- Top and outer face of a welding robot's body; keeps spatter and dust off lift drive and electronics.
- Datum: carriage housing's outer face x = 0, top of the body frame z = 0, middle plane y = 0.
- Frame: 28 mm wide, from x = 0 to 105, with M5 threads at x = 71.5 and 92.5. A cable boss is screwed down there through the cover.
- Boss opening for plugs: x = 77 to 87, y = -10 to 17.
- Side panels stand at y = ±44 and follow this part's outline.
- Floor panel: underside at z = -163.5, ending at x = 122.5.
- Lift bar: 30 mm wide, outer face at x = 129. It rises to z = -2.5 and leaves through the bottom.
- One hundred needed yearly.

Two faces and a sloping lower edge make one strip of sheet, 88 mm wide, laser-cut and folded twice. I use 1.52 mm 5052 with 2 mm inside radii; it also welds well to a side panel, with which it is then painted.

The top lies on the frame and is clamped there under the boss, through two M5 holes. The slot between them is 1 mm larger all round than the boss's opening, so its edge stays away from the leads.

The outer face stands at x = 134, which leaves 3.5 mm inside to the moving lift bar. At the bottom the sheet turns in at 45° over the last 10 mm to meet the floor. The bar passes there, so the bevel has a notch 32 mm wide, 1 mm clear on each side. It runs 10.5 mm up the slope, which puts its upper edge 1.35 mm from the bar's outer face. The fold can be out by 0.5 mm and the M5 holes give another 0.25 mm, so at worst 0.6 mm is left. A notch 1 mm shorter would stand only 0.64 mm off, and the bar could rub on it.

The model, in OpenSCAD:

```openscad
/*
Body cover.

The brief's datum lies at x = 60, y = 0, z = 107.5 in this program; the axes point the same way.
*/

$fn = 96;

SHEET = 1.52;
BEND_R = 2;
// inside width and heights
BODY_X = [60, 194];
BODY_W = 88;
BODY_Z = [-54.5, 107.5];
BODY_CORNER = 10;
LIFT_BAR_W = 30;
BOSS_X = 142;
BOSS_Z = BODY_Z[1] + SHEET;
WIRE_SLOT = [BOSS_X - 5, BOSS_X + 5, -10, 17];  // lets the board's plugs through boss and cover
CLEARANCE = 5.5;  // M5
SIDES = [1, -1];
eps = 0.01;

x1 = BODY_X[1];
z0 = BODY_Z[0] - SHEET;
lean = SHEET / sqrt(2);

// Outside of the body, in x and z: top, outer face and the bevel under it.
cover_corners = [
    [BODY_X[0], BOSS_Z],
    [x1, BOSS_Z, BEND_R + SHEET],
    [x1, z0 + BODY_CORNER, BEND_R + SHEET],
    [x1 - BODY_CORNER, z0]
];

function unit(v) = v / norm(v);
function xy(c) = [c[0], c[1]];

// Points of an arc of radius r that rounds corner p between its neighbours a and b.
function arc(a, p, b, r) =
    let (
        u = unit(a - p),
        v = unit(b - p),
        half = acos(u * v) / 2,
        centre = p + unit(u + v) * r / sin(half),
        from = p + u * r / tan(half) - centre,
        start = atan2(from[1], from[0]),
        sweep = sign(cross(-u, v)) * (180 - 2 * half),
        steps = ceil($fn * abs(sweep) / 360)
    )
    [for (i = [0 : steps]) centre + r * [cos(start + sweep * i / steps), sin(start + sweep * i / steps)]];

// A polygon through corners [a, b], or [a, b, radius] where they are rounded.
module outline(corners) {
    n = len(corners);
    polygon([
        for (i = [0 : n - 1])
            let (c = corners[i])
            each len(c) > 2
                ? arc(xy(corners[(i + n - 1) % n]), xy(c), xy(corners[(i + 1) % n]), c[2])
                : [c]
    ]);
}

module oblong(a0, a1, b0, b1, r) {
    translate([a0, b0])
        offset(r = r) offset(delta = -r)
            square([a1 - a0, b1 - b0]);
}

module wire_slot(gap = 0) {
    oblong(WIRE_SLOT[0] - gap, WIRE_SLOT[1] + gap, WIRE_SLOT[2] - gap, WIRE_SLOT[3] + gap, 3.5);
}

module cover() {
    difference() {
        rotate([90, 0, 0])
            linear_extrude(BODY_W, center = true)
                outline(concat(cover_corners, [
                    [x1 - BODY_CORNER - lean, z0 + lean],
                    [x1 - SHEET, z0 + BODY_CORNER + SHEET * tan(22.5), BEND_R],
                    [x1 - SHEET, BODY_Z[1], BEND_R],
                    [BODY_X[0], BODY_Z[1]]
                ]));

        // notch for the lift bar; half the box's length runs up the slope, to 1.35 from the bar's outer face
        translate([x1 - BODY_CORNER, 0, z0])
            rotate([0, -45, 0])
                cube([21, LIFT_BAR_W + 2, 2 * SHEET + 1], center = true);

        // boss screws
        for (side = SIDES)
            translate([BOSS_X + side * 10.5, 0, BODY_Z[1] - eps])
                cylinder(d = CLEARANCE, h = SHEET + 2 * eps);

        translate([0, 0, BODY_Z[1] - eps])
            linear_extrude(SHEET + 2 * eps)
                wire_slot(1);
    }
}

cover();
```
